Four posts hold the reflector deck of a mercury lamp house above its floor, and a second deck stands on top of that one. 120 posts a year.

- Datum: the floor's upper face. The floor is 10 mm thick, tapped M6 right through; nothing may show beneath it.
- The deck's underside lies at 235 mm. The deck is 6 mm thick with 6.6 mm holes.
- From above, another post with an M6 stud, 16 mm long, clamps the deck down.
- A hand changing the lamp may push the deck sideways with 20 N, shared by the four posts; it should move less than 0.1 mm.
- Surroundings: hot air and strong ultraviolet light.
- Room: 30 mm diameter, but only 16 mm just under the deck, where an air duct's flange ends 8 mm from one post's axis. It must be possible to tighten a post with the others already standing.

Ultraviolet and heat rule out plastics and paint, so the post is bare stainless steel 303, which turns easily. It is also nearly three times as stiff as aluminium of the same size.

With 12 mm diameter and both ends clamped square, 5 N on each post moves the deck by 5 x 235³/(12 x 193,000 x 1018) = 0.03 mm. The 12 mm shoulders give those square ends, and they leave a good ring of contact around the deck's 6.6 mm hole.

The lower stud is 9 mm long, so it ends inside the 10 mm floor. The upper end is tapped M6, 15 mm deep; the next post's stud enters by 10 mm and can't bottom before the deck is tight.

A round post offers a spanner nothing to hold. A 4 mm cross hole, 20 mm above the floor, takes a tommy bar instead, which works between posts that already stand.

The part in OpenSCAD (millimetres):

```openscad
// Lower post.

$fn = 96;
eps = 0.01;

FLOOR_T = 10;
DECK_Z = 245;
DECK_POST_D = 12;

length = DECK_Z - FLOOR_T;
thread = 9;
thread_d = 6;

// DIN 76 relief for pitch 1
under = 1.6;  // under the diameter
wide = 2;

bore_d = 6;
bore_depth = 15;
tommy_d = 4;
tommy_z = 20;

// Half section of a turned piece, from diameters and heights.
module section(points) {
    polygon([for (p = points) [p[0] / 2, p[1]]]);
}

difference() {
    rotate_extrude()
        section([
            [0, -thread],
            // male thread, from its chamfered tip to the relief at its shoulder
            [thread_d - under, -thread],
            [thread_d, -thread + under / 2],
            [thread_d, -wide],
            [thread_d - under, -wide],
            [thread_d - under, 0],
            [DECK_POST_D, 0],
            [DECK_POST_D, length],
            [0, length]
        ]);

    translate([0, 0, length - bore_depth])
        cylinder(d = bore_d, h = bore_depth + eps);

    // for a tommy bar
    translate([0, 0, tommy_z])
        rotate([0, 90, 0])
            cylinder(d = tommy_d, h = DECK_POST_D + 2 * eps, center = true);
}
```
